Two toothed racks lift a beam, which must rest on them by its weight alone and stay behind when blocked from below. This arm links one end of the beam to its rack; 200 a year.

Datum: the lower of two M5 screws on the beam, y rearward, z up. The other screw is at (0, 25). The rack is 10 wide and spans y 27 to 42, with its top at z 42. A notch in its back is 4 deep, from z 28.5 to 38. The rack runs in a fixed guide, which the arm must clear: with the beam down, it fills the arm's plane from y 16 rearward, up to z 28.5. The beam may lag by 4 mm, never more.

A microswitch on the arm feels the rack's top: M3 screws at y 27.5 and 40.5, z 47.6. Its lead passes a ⌀8 snap bush at (1, 43). Two ⌀8 inductive switches sense the arm, one at (18, 39) with the beam down and one at (18, 44) with it up.

Normal load is 75 N up. With a failed switch, 600 N down.

All the work lies in one plane, so a flat plate does it: 4 mm S235, cut by laser, zinc plated, 53 × 59 mm. Steel is a good target for the inductive switches.

A finger 9 mm deep rests on the rack's top and carries the microswitch in two tapped holes. Below it a hook reaches 3 mm into the notch. The gap between hook and finger is 8 mm, and the rack's land in it is 4, which gives the 4 mm of lag.

The weakest place is the hook's neck, about 6 mm wide. With 600 N on one arm it sees 600 × 5.7 / 24 + 540 / 24 = 165 MPa, below the steel's 235.

The plate stays solid behind finger and hook, so both inductive switches face full metal. Corners have a radius of 2 mm, and 0.5 mm around the gap, where the rack's land must fit.

The part in FreeCAD (millimetres):

```python
"""Rack arm. Its finger rests on top of a rack and carries a lift-off switch; its hook lies in the rack's notch. The web behind them is the limit switches' target.
It is drawn flat from the lower M5 screw: x runs rearward (the brief's y) and y up (its z)."""

import FreeCAD as App
import Part
from FreeCAD import Vector

CHASSIS_T = 1.5
LINTEL = 370
ROOF_Z = LINTEL + CHASSIS_T
ROW_Y = 112
LIFT_OFF = 4
ARM_SCREW_Y = 16
ARM_SCREW_Z = (401, 426)
ARM_T = 4
ARM_EDGE = 8
FINGER_H = 9
MODULE = 1
PINION_TEETH = 20
PINION_R = MODULE * PINION_TEETH / 2
REDUCER_FOOT = 40
CROSS_Y = 179
CROSS_Z = ROOF_Z + REDUCER_FOOT
RACK_H = 15
WAY_H = 36
RACK_Y = CROSS_Y - PINION_R
HOOK_H, HOOK_PLAY, NOTCH_DEPTH, NOTCH_LAND = 4.5, 1, 4, 4  # an arm's hook lies in a notch in the rack's back, just above the guide
NOTCH_Z, NOTCH_H = CROSS_Z + WAY_H / 2, HOOK_PLAY + HOOK_H + LIFT_OFF
RACK_TOP = NOTCH_Z + NOTCH_H + NOTCH_LAND
RACK_BACK = RACK_Y + MODULE - RACK_H
TRIP_PITCH = 13
TRIP_PRESSED = 5.6
TRIP_Y, TRIP_Z, FINGER_END = RACK_BACK + 7, RACK_TOP + TRIP_PRESSED, RACK_BACK + 18
TRIP_SCREWS = [(TRIP_Y + side * TRIP_PITCH / 2, TRIP_Z) for side in (-1, 1)]  # y, z
ARM_EYE, ARM_EYE_D = (ROW_Y + ARM_SCREW_Y + 1, RACK_TOP + 1), 8  # y, z of the snap bush that holds the switch's leads
CLEAR = {3: 3.4, 4: 4.5, 5: 5.5, 6: 6.6}  # ISO 273 medium


def on_arm(y, z):
    """A point of the product in a rack arm's plane, where the lower screw lies on the origin."""
    return y - ROW_Y - ARM_SCREW_Y, z - ARM_SCREW_Z[0]


def hole(point, diameter):
    return Part.makeCylinder(diameter / 2, ARM_T, Vector(*point, -ARM_T / 2))


reach, under = on_arm(FINGER_END, RACK_TOP)
tip, low = on_arm(RACK_BACK + NOTCH_DEPTH - HOOK_PLAY, NOTCH_Z + HOOK_PLAY)
throat, high = tip - NOTCH_DEPTH - 0.5, low + HOOK_H
heel = throat - HOOK_H

outline = [(-ARM_EDGE, -ARM_EDGE), (ARM_EDGE, -ARM_EDGE), (ARM_EDGE, high), (heel - HOOK_H / 2, high), (heel, low), (tip, low), (tip, high), (throat, high),
           (throat, under), (reach, under), (reach, under + FINGER_H), (-ARM_EDGE, under + FINGER_H)]
points = [Vector(x, y, -ARM_T / 2) for x, y in outline]
arm = Part.Face(Part.makePolygon(points + points[:1])).extrude(Vector(0, 0, ARM_T))

corners = [e for e in arm.Edges if e.BoundBox.ZLength > ARM_T / 2]
arm = arm.makeFillet(2, [e for e in corners if not throat - 0.1 < e.CenterOfMass.x < tip + 0.1])
corners = [e for e in arm.Edges if e.BoundBox.ZLength > ARM_T / 2]
arm = arm.makeFillet(0.5, [e for e in corners if throat - 0.1 < e.CenterOfMass.x < tip + 0.1])

holes = [hole(on_arm(ROW_Y + ARM_SCREW_Y, z), CLEAR[5]) for z in ARM_SCREW_Z]
holes += [hole(on_arm(*p), 3) for p in TRIP_SCREWS]  # tapped M3
holes.append(hole(on_arm(*ARM_EYE), ARM_EYE_D))

result = arm.cut(holes)
Part.show(result)
```
